This is the front half of a closed gearbox in a toy grab. Datum: midpoint between the jaw pivots, on the joint plane; x right, y up, z forward, in mm.

- Three fixed 2 mm axles at (-1.9, 6), (3.4, 14.5) and (11.4, 8.5), ending at z 19.8. The gears' front faces are at z 17.6, 17.6 and 11.3; the largest gears are 15.7 across.
- An upright motor, 20.1 x 15.1 and 25 long, with its axis at x -10.9 and y 13 to 38. It has bosses of 6.15 below and 10 above. Its worm, 7 across, reaches down to y 1.
- The outer housing has 4.2 sockets on the axle lines, starting at z 18.9.
- Outside the gearbox, a toothed sector meshes with the last axle's pinion and a link swings beside it, at x over 6.3 and y under 13.6, up to z 6.8. The rear half walls this bay off, and so reaches forward into the front half's corner: x over 5.1, y under 14.8, up to z 7.9.
- Tooth load on the last axle: 24 N.
- Grease stays in and sand stays out. Repair staff must be able to reopen it.
- 50,000 a year.

Gear centres matter most here, so one moulding holds all three axles and half of the motor. ABS shrinks little and evenly, and a two-plate mould forms the part with 1.1 mm walls.

The axles stand in blind seats, 2.02 mm across at the bottom. Draft opens them to 2.06 mm at the mouth, and the long one at the last axle to 2.2 mm, so that axle is held closely only at its end. Bosses reach back to within 0.15 mm of each gear's face and set its end play; the one at the last axle is the longest, as that gear sits deeper. The seats run on into pips 4.1 mm across on the outside. These fit the housing's sockets, so the gearbox is located on its axle lines.

The cradle follows the motor's can with 0.1 mm of play around it and 0.15 mm at each end. Its end walls take the worm's thrust.

Two lugs, 6.2 mm deep, have 1.75 mm pilots for tapping screws, so the box can be reopened. Short tapered spigots round the pilots centre the other half.

The part in CadQuery (millimetres):

```python
"""Front gear case."""

from math import cos, radians, sin, tan
import cadquery as cq

DRAFT = 1
LEAN = tan(radians(DRAFT))
CORE_LEAN = tan(radians(0.6))


def polar(origin, radius, angle):
    return origin[0] + radius * cos(radians(angle)), origin[1] + radius * sin(radians(angle))


PIVOT_X = 29.5
FINE, COARSE = 0.5, 0.8
PINION_TEETH = 10
WHEEL_TEETH = 30
WORM_WHEEL_TEETH = 24
SECTOR_TEETH = 40
OUTPUT_ANGLE, CLUTCH_ANGLE, WHEEL_ANGLE = 155, 143, 238
OUTPUT_AXLE = polar((PIVOT_X, 0), COARSE * (PINION_TEETH + SECTOR_TEETH) / 2, OUTPUT_ANGLE)
CLUTCH_AXLE = polar(OUTPUT_AXLE, FINE * (PINION_TEETH + WHEEL_TEETH) / 2, CLUTCH_ANGLE)
WHEEL_AXLE = polar(CLUTCH_AXLE, FINE * (PINION_TEETH + WHEEL_TEETH) / 2, WHEEL_ANGLE)
AXLES = [WHEEL_AXLE, CLUTCH_AXLE, OUTPUT_AXLE]
WORM_R = 3
GEAR_FRONT, END_PLAY = 17.6, 0.15
COMPOUND_FRONT = 11.3
MOTOR_D = 20.1
MOTOR_FLATS = 15.1
MOTOR_LENGTH = 25
NOSE_D = 6.15
TAIL_D = 10
TAIL = 2.3
MOTOR_X = WHEEL_AXLE[0] - FINE * WORM_WHEEL_TEETH / 2 - WORM_R
MOTOR_FACE = 13
CASE_WALL, MOTOR_PLAY, MOTOR_END_PLAY = 1.1, 0.1, 0.15
POD_HALF = MOTOR_FLATS / 2 + MOTOR_PLAY
CASE_DEPTH, WORM_DEPTH = 17.8, 4
CHAMBER = [((-5.8, -1.1), 2), ((19.9, -1.1), 8.4), ((19.9, 12.8), 8.4), ((6.3, 23), 8.4), ((-5.8, 23), 8.4)]
WORM_BOX = [((-15, -1.1), 2), ((0, -1.1), 0), ((0, 11.5), 0), ((-15, 11.5), 0.8)]
BAY_R, BAY_REACH, BAY_WALL = 5.1, 20, 1.2  # sector and link swing in a bay outside the case
SHIELD_BACK = 6.8
SHIELD_FRONT = SHIELD_BACK + CASE_WALL
PIP_D = 4.1
PIP_HEIGHT = 2
AXLE_SEAT = 2
AXLE_SEAT_D = 2.02
AXLE_BOSS_D = 3.9
CASE_SCREWS = [(-18.8, 9.3), (3.8, 27.1)]
CASE_LUGS = [[((-21.6, 6.6), 2.7), ((-15.4, 6.6), 0), ((-15.4, 12.4), 0), ((-21.6, 12.4), 0)], [((-0.4, 22), 0), ((6.6, 22), 0), ((6.6, 29.9), 2.7), ((-0.4, 29.9), 0)]]
CASE_LUG_DEPTH = 6.2
SPIGOT_D, SPIGOT = 3.6, 0.9
PILOT_D = 1.75
FIT = 0.1


def outline(corners):
    """A closed profile from (corner, radius) pairs."""
    face = cq.Face.makeFromWires(cq.Wire.makePolygon([cq.Vector(*corner) for corner, _ in corners], close=True))
    for corner, radius in corners:
        if radius:
            vertex = min(face.Vertices(), key=lambda v: (v.Center() - cq.Vector(*corner)).Length)
            face = face.fillet2D(radius, [vertex])
    return cq.Workplane("XY").add(face.outerWire()).toPending()


def drafted(profile, top, base=0.0):
    """A prism that has the given profile at z = top and widens by the draft down to z = base."""
    height = top - base
    return profile.offset2D(height * LEAN, "intersection").extrude(height, taper=DRAFT).translate((0, 0, base))


def post(at, d, tip, root, lean=LEAN):
    """A round boss or core pin along z: d across at z = tip, wider by its draft at z = root."""
    height = abs(root - tip)
    cone = cq.Solid.makeCone(d / 2, d / 2 + height * lean, height, cq.Vector(*at, tip), cq.Vector(0, 0, root - tip))
    return cq.Workplane(obj=cone)


def lead_in(at, d, mouth, size=0.3):
    """The chamfer at the mouth of a hole that runs up from z = mouth."""
    return post(at, d, mouth + size, mouth, lean=1)


def chambers(wall=0):
    """The room for the spur gears and the shallow one for the worm; with walls, their outside."""
    rooms = []
    for corners, depth in [(CHAMBER, CASE_DEPTH), (WORM_BOX, WORM_DEPTH)]:
        profile = outline(corners)
        if wall:
            profile = profile.offset2D(wall, "intersection")
        rooms.append(profile.extrude(depth + wall, taper=DRAFT))
    return rooms[0].union(rooms[1])


def pod(wall=0):
    """The cradle, which follows the motor's can: its hollow, or with walls its outside. The end walls take the worm's thrust."""
    end = MOTOR_END_PLAY + wall
    middle = (MOTOR_X, MOTOR_FACE + MOTOR_LENGTH / 2, 0)
    can = cq.Workplane("XZ", origin=middle).circle(MOTOR_D / 2 + MOTOR_PLAY + wall).extrude(MOTOR_LENGTH, both=True)
    block = cq.Workplane("XY", origin=middle).rect(2 * MOTOR_D, MOTOR_LENGTH + 2 * end)
    return drafted(block, POD_HALF + wall).intersect(can)


def bay(wall, top):
    """The corner that the case leaves free for sector and link, round the output pinion; as seen from the front."""
    (x, y), r = OUTPUT_AXLE, BAY_R + wall
    corners = [((x - r, y - BAY_REACH), 0), ((x + BAY_REACH, y - BAY_REACH), 0), ((x + BAY_REACH, y + r), 0), ((x - r, y + r), r)]
    return drafted(outline(corners), top, -POD_HALF)


def case_skin():
    pips = (
        cq.Workplane("XY", origin=(0, 0, CASE_DEPTH + CASE_WALL))
        .pushPoints(AXLES)
        .circle(PIP_D / 2)
        .extrude(PIP_HEIGHT)
        .faces(">Z")
        .chamfer(0.3)
    )
    skin = chambers(CASE_WALL).union(pod(CASE_WALL))
    for corners in CASE_LUGS:
        skin = skin.union(drafted(outline(corners), CASE_LUG_DEPTH))
    return skin.union(pips)


def case_half(boss_tips):
    half = case_skin().cut(chambers().union(pod())).cut(bay(BAY_WALL + FIT / 2, SHIELD_FRONT))
    for d, y in ((NOSE_D, MOTOR_FACE), (TAIL_D, MOTOR_FACE + MOTOR_LENGTH)):
        half = half.cut(cq.Workplane("XZ", origin=(MOTOR_X, y, 0)).circle((d + FIT) / 2).extrude(TAIL + 0.5, both=True))
    for at, tip in zip(AXLES, boss_tips):
        half = (
            half.union(post(at, AXLE_BOSS_D, tip, CASE_DEPTH + 0.1, CORE_LEAN))
            .cut(post(at, AXLE_SEAT_D, CASE_DEPTH + AXLE_SEAT, tip, CORE_LEAN))
            .cut(lead_in(at, AXLE_SEAT_D, tip, 0.25))
        )
    return half


def make_front_case():
    case = case_half((GEAR_FRONT + END_PLAY, GEAR_FRONT + END_PLAY, COMPOUND_FRONT + END_PLAY))
    for at in CASE_SCREWS:
        pilot = cq.Workplane("XY", origin=(*at, -SPIGOT)).circle(PILOT_D / 2).extrude(SPIGOT + CASE_LUG_DEPTH - 1)
        case = (
            case.union(post(at, SPIGOT_D, -SPIGOT, 0, lean=0.1))
            .cut(pilot)
            .cut(lead_in(at, PILOT_D, -SPIGOT, 0.1))
        )
    return case


result = make_front_case()
```
